- Covers the first amplifier stage for a moving-coil cartridge, where 60 µV must not pick up hum from wiring nearby.
- Datum: the stage's centre, on the top of a 1.6 mm circuit board.
- Area to cover: 104 mm across, 60 mm front to back.
- The board has four slots, 1.2 mm wide and 4.2 mm long front to back, at ±55.7 mm across and ±24 mm front to back. The board's ground copper surrounds them and takes solder.
- A steel rail crosses under the two rear slots, its upper edge 3 mm below the board.
- Three 6 mm control shafts run front to back above the stage, at −47, 0 and 47 mm, 21.9 mm above the board. They are pushed in from the front afterwards, and turn.
- Clips on the shafts, 11 mm across, end 35 mm in front of the centre.
- The lid is 59 mm above the board.
- 3,000 a year.

The shafts pass straight through the space to be screened, so the shield is a bridge: a top and two sides, open at front and rear. It is 112 mm wide and 68 mm long, and its front edge stays 1 mm behind the shaft clips.

The top is 33.9 mm above the board, which leaves 8.4 mm over the shafts. The sides clear the outer shafts by 5.4 mm.

Nothing loads it, so 0.6 mm DC01 steel is enough, laser cut and folded twice. Steel also draws in a little of the mains field. A tin coat lets it take solder.

Four tabs, 3 mm wide and 3.5 mm long, drop into the slots and come out 1.9 mm below the board, enough for a solder joint. The rear two end 1.1 mm above the rail, which their solder must not reach. The slots leave 0.6 mm across and 1.2 mm along, so small errors in folding don't stop it going in.

The part in FreeCAD (millimetres):

```python
"""Shield. The origin is the middle of its top face; the board's top is at z = -height."""

import FreeCAD as App
import Part
from FreeCAD import Vector

CASE_H = 76
T = 1                                   # the case's sheet; the shield's own is SHIELD_T
CHASSIS_H = CASE_H - 2 * T
WALL_T = 1.5                            # the case's side walls
FLOOR_H = WALL_T - CHASSIS_H / 2        # where the rail under the board stands; heights count from the case's middle
BOARD_T = 1.6
BOARD_STANDOFF = 12
BOARD_H = FLOOR_H + BOARD_STANDOFF
PARTS_H = BOARD_H + BOARD_T
SHIELD_W = 112
SHIELD_L = 68
SHIELD_H = 12
SHIELD_T = 0.6
TAB_W = 3
TAB_L = 3.5
TAB_PITCH = 48

height = SHIELD_H - PARTS_H


def rounded_block(width, h, radius):
    """A block standing on the board, its two long top edges rounded."""
    block = Part.makeBox(width, SHIELD_L, h, Vector(-width / 2, -SHIELD_L / 2, -height))
    edges = [
        e for e in block.Edges
        if abs(e.CenterOfMass.z - (h - height)) < 1e-3 and abs(e.CenterOfMass.y) < 1e-3
    ]
    return block.makeFillet(radius, edges)


inside = rounded_block(SHIELD_W - 2 * SHIELD_T, height - SHIELD_T, SHIELD_T)
tabs = [
    Part.makeBox(SHIELD_T, TAB_W, TAB_L, Vector(x - SHIELD_T / 2, y - TAB_W / 2, -height - TAB_L))
    for x in (-(SHIELD_W - SHIELD_T) / 2, (SHIELD_W - SHIELD_T) / 2)
    for y in (-TAB_PITCH / 2, TAB_PITCH / 2)
]

result = (
    rounded_block(SHIELD_W, height, 2 * SHIELD_T)
    .cut(inside)
    .multiFuse(tabs)
    .removeSplitter()
)
Part.show(result)
```
